Where the rear cross beam meets a side frame, its two side walls push on a thin channel wall. Each needs something inside the channel to carry the force across.

The channel's inside is 250 wide, its ceiling is 385 above the floor, and the upper corners have a 25 radius. The beam's side walls are 10 thick. A roller turns below: axis 132.5 above the floor and 45 forward of the middle of the nearer wall, flanges 145 in diameter.

With the full payload on this beam, each end brings down 30 kN and, at the channel wall, a moment of about 4 kN m, shared by the two pieces. There are two at each end of the beam, so 1,200 a year. Nothing has to pass through.

Nothing passes through here, so a solid plate is the plainest answer: S355, laser cut, 10 thick to continue the beam wall in line. It fills the channel's 250 width and is welded in.

The height is a matter of the roller. Stopping the lower edge at 205 above the floor leaves 10 to the roller's flange at the nearest corner and still gives 180 of depth. Half the end load in shear is 15,200 / (180 × 10) = 8 MPa. The moment, as a couple over that depth, adds about 11 kN, so the thickness is set by matching the beam wall.

The two upper corners are cut off at 28 × 28. That clears the channel's 25 bend and lets the welds end on flat plate.

CAD program (build123d, mm):

```python
"""Diaphragm. Carries a side wall of the rear beam on through the channel."""

from build123d import *

AXIS_Z = 290  # the sprocket's axis above the floor
FRAME_W = 270
FRAME_T = 10
FRAME_TOP = 395
WALL_U = FRAME_W / 2 - FRAME_T  # inside of the walls
BULKHEAD_Z = 205
BULKHEAD_SNIPE = 28
DIAPHRAGM_T = 10


def across_channel(low):
    """The channel's inside from that height above the floor up, its corners sniped to clear the bends: x runs across from the channel's middle, y up from the sprocket's axis, 290 above the floor."""
    with BuildSketch() as figure:
        with Locations((0, low - AXIS_Z)):
            Rectangle(2 * WALL_U, FRAME_TOP - FRAME_T - low, align=(Align.CENTER, Align.MIN))
        chamfer(vertices().group_by(Axis.Y)[-1], BULKHEAD_SNIPE)
    return figure.sketch


with BuildPart() as plate:
    extrude(across_channel(BULKHEAD_Z), DIAPHRAGM_T)

result = plate.part
```
